Between shin and foot of a robot's right leg sits a joint piece. The foot pitches ±35° about x, the ankle's axis, and turns ±20° about z, which is upright. The toes point to −y.

What it meets:
- Pitch servo: horn face at x −22, four M3 threads on an 18 mm circle, for screws with 4 mm shoulders 5 long. Peak 15 N m.
- On the other side, a 6 × 13 × 5 bearing in a wall that ends at x 21.5, for a 6 × 14 pin.
- The servo and its block swing between them, with corners 20 mm from the axis. Their cables leave toward the heel.
- Foot bearing, bore 30, at z −41 to −31. Under it lie a 2 mm washer and the foot servo's horn, with the same threads and screws. Peak 8 N m.
- Over the foot bearing's outer ring, a cap 72 across with a 48 mm bore, up to z −29. Its screw heads, on a 64 mm circle, reach z −26.6.

Make 5 a year.

Two servos at right angles meet in this piece, and both drive through four small screws in it. These screws set its sizes.

At the pitch horn each takes 15 / (4 × 0.009) = 417 N. The cheek is 5 thick, as long as the shoulder, so the nylon sees 417 / (4 × 5) = 21 MPa. At the foot the washer uses 2 mm of the shoulder and leaves 3: 222 / (4 × 3) = 19 MPa.

Sintered PA12 bears this. The horn holes are reamed to 4.02, and the 30.05 journal for the foot bearing is milled.

The cheeks stand 44 apart. The floor lies 21 below the axis, 1 mm clear of the swinging block. A curved front wall, 2.5 thick, ties the cheeks together, and the heel side stays open for the cables. The far cheek grows to a boss 9 mm deep, which grips the pin.

The model, in FreeCAD:

```python
"""Ankle fork right."""

import math
import FreeCAD as App
import Part
from FreeCAD import Vector


def polar(radius, angle):
    return radius * math.cos(math.radians(angle)), radius * math.sin(math.radians(angle))


def circle_of(radius, count, first=0):
    return [polar(radius, first + 360 * k / count) for k in range(count)]


FOOT_Z = 22  # the foot's turning joint, above the floor
ANKLE_Z = FOOT_Z + 64  # the ankle's axis, which is the part's z = 0; this and FOOT_BEARING are heights above the floor
TIGHT = {6: 5.97}  # reamed, for a pressed pin or axle
FITTED = {4: 4.02}  # reamed, for the shoulder of a screw that carries a horn's torque
SHOULDER_SCREWS = {4: (5, 3)}
BEARINGS = {"3010": (30, 55, 10)}  # bore, outside, width
SPIGOT = {size: (bore + 0.05) / 2 for size, (bore, _, _) in BEARINGS.items()}  # radius in nylon, for a pressed inner ring
LARGE_HORN_HOLES = circle_of(9, 4, 45)
FORK = (22, 27)
FORK_BOSS = 31
FORK_FLOOR, FORK_GUARD = (-26, -21), (33, 35.5)
FOOT_BEARING = (45, 55)
FOOT_CLAMP = 2
CLAMP_D = 36
X = Vector(1, 0, 0)
Z = Vector(0, 0, 1)


def prism(edges, half_width):
    """Extrudes a profile drawn at x = -half_width to x = half_width."""
    return Part.Face(Part.Wire(edges)).extrude(X * (2 * half_width))


def round_edge(shape, y, z, radius):
    """Rounds the edge that runs along x through (y, z)."""
    edges = [e for e in shape.Edges if (e.CenterOfMass - Vector(0, y, z)).Length < 1e-3]
    return shape.makeFillet(radius, edges)


def make_ankle_fork():
    end, shoulder = (z - ANKLE_Z for z in FOOT_BEARING)
    inner, outer = FORK_GUARD

    x = -FORK[1]
    low = Vector(x, -math.sqrt(outer**2 - FORK_FLOOR[0]**2), FORK_FLOOR[0])
    high = Vector(x, -math.sqrt(outer**2 - 14**2), 14)
    sides = Part.makePolygon([low, Vector(x, 18, FORK_FLOOR[0]), Vector(x, 16, 14), high])
    guard = Part.Arc(high, Vector(x, -outer, 0), low).toShape()
    fork = prism(sides.Edges + [guard], FORK[1])
    fork = round_edge(fork, 18, FORK_FLOOR[0], 3)
    fork = round_edge(fork, 16, 14, 13)

    x = -FORK[0]
    reach = math.sqrt(inner**2 - FORK_FLOOR[1]**2)
    back, front = Vector(x, -reach, FORK_FLOOR[1]), Vector(x, reach, FORK_FLOOR[1])
    floor = Part.makeLine(back, front)
    arch = Part.Arc(front, Vector(x, 0, inner), back).toShape()
    fork = fork.cut(prism([floor, arch], FORK[0]))

    profile = [(0, end), (14.5, end), (SPIGOT["3010"], end + 0.5), (SPIGOT["3010"], shoulder), (CLAMP_D / 2, shoulder), (CLAMP_D / 2, FORK_FLOOR[0]), (0, FORK_FLOOR[0]), (0, end)]
    spigot = Part.Face(Part.makePolygon([Vector(r, 0, z) for r, z in profile])).revolve(Vector(0, 0, 0), Z, 360)
    boss = Part.makeCylinder(9, FORK_BOSS - FORK[0], Vector(-FORK_BOSS, 0, 0), X)
    fork = fork.multiFuse([spigot, boss]).removeSplitter()

    recess = end + SHOULDER_SCREWS[4][0] - FOOT_CLAMP
    holes = [Part.makeCylinder(FITTED[4] / 2, -end, Vector(a, b, end), Z) for a, b in LARGE_HORN_HOLES]
    holes.append(Part.makeCylinder(24.5 / 2, -recess, Vector(0, 0, recess), Z))
    holes += [Part.makeCylinder(FITTED[4] / 2, FORK[1] - FORK[0], Vector(FORK[0], a, b), X) for a, b in LARGE_HORN_HOLES]
    holes.append(Part.makeCylinder(TIGHT[6] / 2, FORK_BOSS, Vector(-FORK_BOSS, 0, 0), X))
    for hole in holes:
        fork = fork.cut(hole)
    return fork.removeSplitter()


def make_ankle_fork_right():
    return make_ankle_fork().mirror(Vector(0, 0, 0), X)


result = make_ankle_fork_right()
Part.show(result)
```
